Right half of the stand that holds a toy dart gun over a gearbox. Coordinates: back and up from the front axle, then out from the middle plane, where the left half meets it.

- Gearbox: top at 19.7 up as far as 44 back, sloping to 15.7 at 48.5. Its side is at 15 out, with two pegs, 4 mm across and 4 long, at (39.3, 16.1) and (55, 10.5).
- Gun: two keels reaching 2.5 out, with a 2.6 screw hole at (36.0, 64.5) and a 3 mm hole at (62.2, 46.1).
- Cam shaft: 5 mm journal at (43.2, 47.5), from 2.7 to 9.8 out. Its cam sweeps a radius of 13.3, up to 1.5 out.
- 2.3 mm screws enter from this side at (36.0, 64.5) and (51, 20); the left half has their threads.

Each shot pulls cam and gun apart with 10 N, half of it here; a jam briefly makes that 60 N. 50,000 a year.

The stand ties the cam's bearing to the gun's keels, so the shot's force stays inside one piece and hardly reaches the gearbox. I make it an ABS moulding: a shell 10 mm deep with 1.5 mm walls, open toward the middle, where the cam turns. Its floor is slotted right through, up to 1.95 out, where the cam's fingers dip.

The walls stand on the gearbox's top. A hip leads out to a 1.5 mm plate that lies on the gearbox's side, and two ribbed sockets there grip the pegs and stop the stand from tipping.

The journal runs in a boss from 2.9 to 10, with 0.2 mm of play. At the rear keel a 3 mm peg locates the gun; at the front keel a screw clamps it. Both screw heads sit in wells 5 mm across, on 1.8 mm of plastic, and a web joins the upper well to the wall.

The front wall is closed, because the cam's fingers pass from 3 mm behind its face: through a window 9 mm wide across both halves and 11 mm high, a child's finger could reach them and be crushed. The rear keel reaches 2.8 mm behind its hole, but the shell's back wall starts at 2.5, so the opening under the gun cuts into that wall down to 2 mm below the hole's centre; if it ended 1.5 mm higher, keel and wall would overlap by 0.3 mm. I ask the left half's designer for the same closed wall and the same opening.

CAD program (FreeCAD, mm):

```python
"""Right stand. x runs back and y up from the front axle. It is drawn with z outward and mirrored at the end, so out is -z in the result."""

import FreeCAD as App
import Part
from FreeCAD import Vector
from math import cos, radians, sin, sqrt, tan


def polar(r, angle, about=(0, 0)):
    return (about[0] + r * cos(radians(angle)), about[1] + r * sin(radians(angle)))


WALL = 1.5
DRAFT, FIT_DRAFT = 1.0, 0.6
RUN = 0.2  # play of a running fit, on the diameter
SNUG, CRUSH = 0.04, 0.2  # push fits and pivots set by hand: interference of the bore, and of its crush ribs, which is twice what mouldings scatter
CLEAR = 2.6
HEAD_ROOM = 5.2
WELL = 7.4
PEG = 4.0
TYRE_D = 52
NOSE_DOWN = 17
CASE_NOSE, CASE_END, CASE_TOP, CASE_WAIST, CASE_BOTTOM = -11.5, 48, 16.5, 12.5, -23.2
GREEN_Z = -17
HEX_AT, SEAM_W = (20.5, 3.2), 2
COARSE = 0.8
OUTPUT = 16
SMALL = 12
STEP = 26
CLUTCH = 32
PLANET_R = COARSE * (OUTPUT + SMALL) / 2
IDLER_ANGLE, STEP_ANGLES, CLUTCH_ANGLE = 70, (9, 39), 110
IDLER_AT = polar(PLANET_R, IDLER_ANGLE, HEX_AT)
STEP_MESH = COARSE * (STEP + SMALL) / 2
LOW_STEP_AT = polar(STEP_MESH, STEP_ANGLES[0], IDLER_AT)
HIGH_STEP_AT = polar(STEP_MESH, STEP_ANGLES[1], LOW_STEP_AT)
CAM_AT = polar(COARSE * (STEP + CLUTCH) / 2, CLUTCH_ANGLE, HIGH_STEP_AT)
STEP_HUB = 10.2
CAM_T = 2.9
MUZZLE, GUN_UP = (-24, 123.4), 16
KEELS = [(45, -13.3), (77, -14.5)]
KEEL_W = 2.5
STAND_W, STAND_SCREW, STAND_PEGS, STAND_PEG = 10, (51, 20), [LOW_STEP_AT, (55, 10.5)], 4


def with_neighbours(corners):
    """Each corner's point with the points before and after it, and its radius."""
    points = [Vector(c[0], c[1], 0) for c in corners]
    for i, c in enumerate(corners):
        yield points[i - 1], points[i], points[(i + 1) % len(points)], c[2] if len(c) > 2 else 0


def outline(corners, z=0):
    """A polygon; a third number in a corner is its radius."""
    bends = []
    for before, point, after, r in with_neighbours(corners):
        if r:
            a, b = (before - point).normalize(), (after - point).normalize()
            half = a.getAngle(b) / 2
            middle = (a + b).normalize() * (r / sin(half) - r)
            bends.append([point + a * (r / tan(half)), point + middle, point + b * (r / tan(half))])
        else:
            bends.append([point])
    up = Vector(0, 0, z)
    edges = []
    for i, bend in enumerate(bends):
        edges.append(Part.LineSegment(bends[i - 1][-1] + up, bend[0] + up).toShape())
        if len(bend) == 3:
            edges.append(Part.Arc(*[p + up for p in bend]).toShape())
    return Part.Wire(edges)


def rect(x0, x1, y0, y1):
    return [(x0, y0), (x1, y0), (x1, y1), (x0, y1)]


def grown(corners, by):
    """The corners, which run anticlockwise, with every side moved out; sharp corners stay sharp."""
    moved = []
    for before, point, after, r in with_neighbours(corners):
        a, b = (point - before).normalize(), (after - point).normalize()
        shift = Vector(a.y + b.y, -a.x - b.x, 0) * (by / (1 + a.dot(b)))
        if r:
            r += by if a.x * b.y - a.y * b.x > 0 else -by
        moved.append((point.x + shift.x, point.y + shift.y, r))
    return moved


def rise(corners, z0, z1, slope=DRAFT):
    """Extrudes the outline from z0 to z1, narrowing by the slope."""
    if not slope:
        return Part.Face(outline(corners, z0)).extrude(Vector(0, 0, z1 - z0))
    far = grown(corners, -abs(z1 - z0) * tan(radians(slope)))
    return Part.makeLoft([outline(corners, z0), outline(far, z1)], True, True)


def disc(d, at, z0, z1, slope=FIT_DRAFT):
    """A round post from z0 to z1, narrowing by the slope."""
    base, way, height = Vector(at[0], at[1], z0), Vector(0, 0, 1 if z1 > z0 else -1), abs(z1 - z0)
    if not slope:
        return Part.makeCylinder(d / 2, height, base, way)
    return Part.makeCone(d / 2, d / 2 - height * tan(radians(slope)), height, base, way)


def hole(part, d, at, z0, z1, slope=FIT_DRAFT):
    """A cored hole with its mouth at z0."""
    return part.cut(disc(d, at, z0, z1, slope))


def peg(part, d, at, z0, z1, slope=FIT_DRAFT):
    """A peg with a lead-in at its tip."""
    post = disc(d, at, z0, z1, slope)
    tip = [e for e in post.Edges if abs(e.CenterOfMass.z - z1) < 0.001]
    return part.fuse(post.makeChamfer(0.3, tip))


def socket(part, d, at, z0, z1, slope=FIT_DRAFT):
    """A hole with a lead-in at its mouth."""
    part = hole(part, d, at, z0, z1, slope)
    return hole(part, d + 0.5, at, z0, z0 + (0.4 if z1 > z0 else -0.4), 45)


def ribbed(d, at, z0, z1, slope, size, count=4):
    """A bore with crush ribs for a peg of that size."""
    tip = (size - max(CRUSH, size / 50)) / 2
    bore = disc(d, at, z0, z1, slope)
    rib = rise([(tip, 0), (tip + 0.3, -0.4), (tip + 0.3, 0.4)], z0, z1, -slope)
    for i in range(count):
        turned = rib.rotated(Vector(0, 0, 0), Vector(0, 0, 1), i * 360 / count)
        bore = bore.cut(turned.translated(Vector(at[0], at[1], 0)))
    return bore


def push_fit(part, d, at, z0, z1, slope=FIT_DRAFT):
    """A ribbed hole, with a lead-in, that grips a peg of diameter d."""
    part = part.cut(ribbed(d - SNUG, at, z0, z1, slope, d))
    return hole(part, d + 0.4, at, z0, z0 + (0.4 if z1 > z0 else -0.4), 45)


def on_gun(u, v, *radius):
    """A point of the gun, u back from the muzzle and v up from the lowest dart's axis, turned into back and up from the front axle."""
    x, z = polar(v, 90 - GUN_UP, polar(u, -GUN_UP, MUZZLE))
    return on_floor(x, z, *radius)


def on_floor(x, z, *radius):
    return (*polar(z - TYRE_D / 2, 90 - NOSE_DOWN, polar(x, -NOSE_DOWN)), *radius)


def case_outline():
    corners = [(CASE_NOSE, CASE_BOTTOM, 11), (CASE_END, CASE_BOTTOM, 4), (CASE_END, CASE_WAIST, 4), (28, CASE_WAIST, 4), (23.5, CASE_TOP, 3), (CASE_NOSE, CASE_TOP, 10)]
    return [(x + HEX_AT[0], y + HEX_AT[1], r) for x, y, r in corners]


STAND_TOP, STAND_LOW = HEX_AT[1] + CASE_TOP, HEX_AT[1] + CASE_WAIST - 3


def stand_outlines():
    """Of the stand's body, and of the hip that leads out to its leg."""
    return ([on_gun(37, -8.4, 2), on_gun(45.5, -31, 5), on_gun(51, -38, 6), (42.5, 30.7, 2), (42.5, STAND_LOW), (59, STAND_LOW), (59, STAND_TOP + 1, 2), on_gun(81, -28, 4), on_gun(81, -10.7, 2),
             on_gun(72.5, -10.7, 2), on_gun(67, -14, 2), on_gun(53, -14, 2), on_gun(48.5, -8.4, 2)],
            [(39, 36, 3), (39, STAND_LOW), (57.8, STAND_LOW), (57.4, 32, 4)])


def toward(centre, r, other):
    """The point of a circle that faces the other point."""
    return centre + (other - centre).normalize() * r


def blend_centre(a, ra, b, rb, r):
    """Centre of the arc of radius r that touches two circles from outside, to the right of the way from a to b."""
    d = (b - a).Length
    u = (b - a).normalize()
    along = ((ra + r) ** 2 - (rb + r) ** 2 + d**2) / (2 * d)
    return a + u * along + Vector(u.y, -u.x, 0) * sqrt((ra + r) ** 2 - along**2)


def leg_plate():
    """The plate that carries the pegs, with its inside corners rounded. Its top edge lies within the hip."""
    blend, corner, right, bottom = 1.5, 3, 57.3, 6.5
    hub, hub_r = Vector(*LOW_STEP_AT, 0), (STEP_HUB + 0.6) / 2
    boss, boss_r = Vector(*STAND_PEGS[1], 0), (PEG + 2 * WALL + 0.4) / 2
    front, back = Vector(39.5 + corner, bottom + corner, 0), Vector(right - corner, bottom + corner, 0)
    by_hub = blend_centre(hub, hub_r, front, corner, blend)
    under_boss = blend_centre(back, corner, boss, boss_r, blend)
    over_boss = Vector(right + blend, boss.y + sqrt((boss_r + blend) ** 2 - (right + blend - boss.x) ** 2), 0)
    start = hub + Vector(0, hub_r, 0)
    # each stretch's centre, or None if it is straight, and its end
    path = [
        (hub, toward(hub, hub_r, by_hub)),
        (by_hub, toward(front, corner, by_hub)),
        (front, Vector(front.x, bottom, 0)),
        (None, Vector(back.x, bottom, 0)),
        (back, toward(back, corner, under_boss)),
        (under_boss, toward(boss, boss_r, under_boss)),
        (boss, toward(boss, boss_r, over_boss)),
        (over_boss, Vector(right, over_boss.y, 0)),
        (None, Vector(right, start.y, 0)),
        (None, start),
    ]
    edges, here = [], start
    for centre, end in path:
        if centre is None:
            edges.append(Part.LineSegment(here, end).toShape())
        else:
            middle = toward(centre, (end - centre).Length, (here + end) * 0.5)
            edges.append(Part.Arc(here, middle, end).toShape())
        here = end
    return Part.Face(Part.Wire(edges)).extrude(Vector(0, 0, WALL))


def stand_half(leg):
    """leg: how far out the plate lies that straddles the gearbox. The walls stand on the gearbox's top."""
    (body, hip), low = stand_outlines(), STAND_LOW
    stand = rise(body, 0, STAND_W)
    stand = stand.makeFillet(0.9, [e for e in stand.Edges if e.BoundBox.ZMin > STAND_W - 0.01])
    stand = stand.fuse(rise(hip, STAND_W - WALL, leg + WALL))
    stand = stand.cut(rise(grown(body, -WALL), 0, STAND_W - WALL))
    stand = stand.cut(rise(grown(hip, -WALL), STAND_W - WALL, leg))
    stand = stand.cut(rise(rect(38.6, 45, low - 1, 37), 0, STAND_W - WALL))  # open in front, back to a rib that stands on the gearbox
    stand = stand.cut(rise(rect(35, 39.3, low - 1, 32.5), STAND_W - WALL, leg, FIT_DRAFT))
    stand = stand.fuse(rise(rect(42.5, 42.5 + WALL, low, 31.5), leg + 0.2, 0, FIT_DRAFT))
    stand = stand.cut(rise(grown(case_outline(), 0.05), 0, leg))
    stand = stand.fuse(leg_plate().translated(Vector(0, 0, leg)))
    stand = stand.cut(rise([on_gun(35, -4), on_gun(35, -12), on_gun(40.3, -12), on_gun(52, -18), on_gun(68, -18), on_gun(79.9, -16.5), on_gun(79.9, -4)], 0, STAND_W - WALL - 0.15, 2))  # open under the gun; the back corner clears the rear keel
    stand = stand.cut(rise([on_gun(54.5, -34), on_gun(54.5, -39), on_gun(66, -39), on_gun(66, -34)], 0, CAM_T / 2 + 0.5, 0))  # the cam's fingers dip into the floor
    stand = stand.fuse(Part.makeCone(4.9, 5, STAND_W - 3.9, Vector(*CAM_AT, 2.9)))
    stand = peg(stand, 4.6, on_gun(*KEELS[1]), STAND_W - 1, KEEL_W + 0.05)
    stand = peg(stand, 3, on_gun(*KEELS[1]), KEEL_W + 0.1, 0.2)
    stand = hole(stand, 5, on_gun(51.7, -30), STAND_W, STAND_W - 0.5, 30)
    for at in STAND_PEGS:
        stand = stand.fuse(disc(PEG + 2 * WALL, at, leg + 1, leg + STAND_PEG + 0.2, DRAFT))
        stand = push_fit(stand, PEG, at, leg, leg + STAND_PEG + 0.2)
    return stand.removeSplitter()


RIGHT_LEG = -SEAM_W - GREEN_Z

stand = stand_half(RIGHT_LEG)
stand = stand.fuse(rise([(34.8, 18.7), (35.2, 23, 3), (38.5, 32, 1), (41, 32), (41, 18.7)], RIGHT_LEG, RIGHT_LEG + WALL, 0))
stand = stand.fuse(rise([on_gun(39.2, -12.6), on_gun(40.9, -17.2), on_gun(43.5, -16), on_gun(42.5, -12.6)], STAND_W - 1, KEEL_W + 0.2, FIT_DRAFT))  # web between the upper well and the wall
for at, top, face in ((on_gun(*KEELS[0]), STAND_W, KEEL_W), (STAND_SCREW, RIGHT_LEG + WALL, 0)):
    stand = stand.fuse(disc(WELL, at, top - 1, face))
    stand = hole(stand, HEAD_ROOM - 0.2, at, top, face + 1.8)
    stand = hole(stand, CLEAR, at, face, face + 1.8, 0)
stand = socket(stand, 5 + RUN, CAM_AT, 2.9, STAND_W)

result = stand.removeSplitter().mirror(Vector(0, 0, 0), Vector(0, 0, 1))
Part.show(result)
```
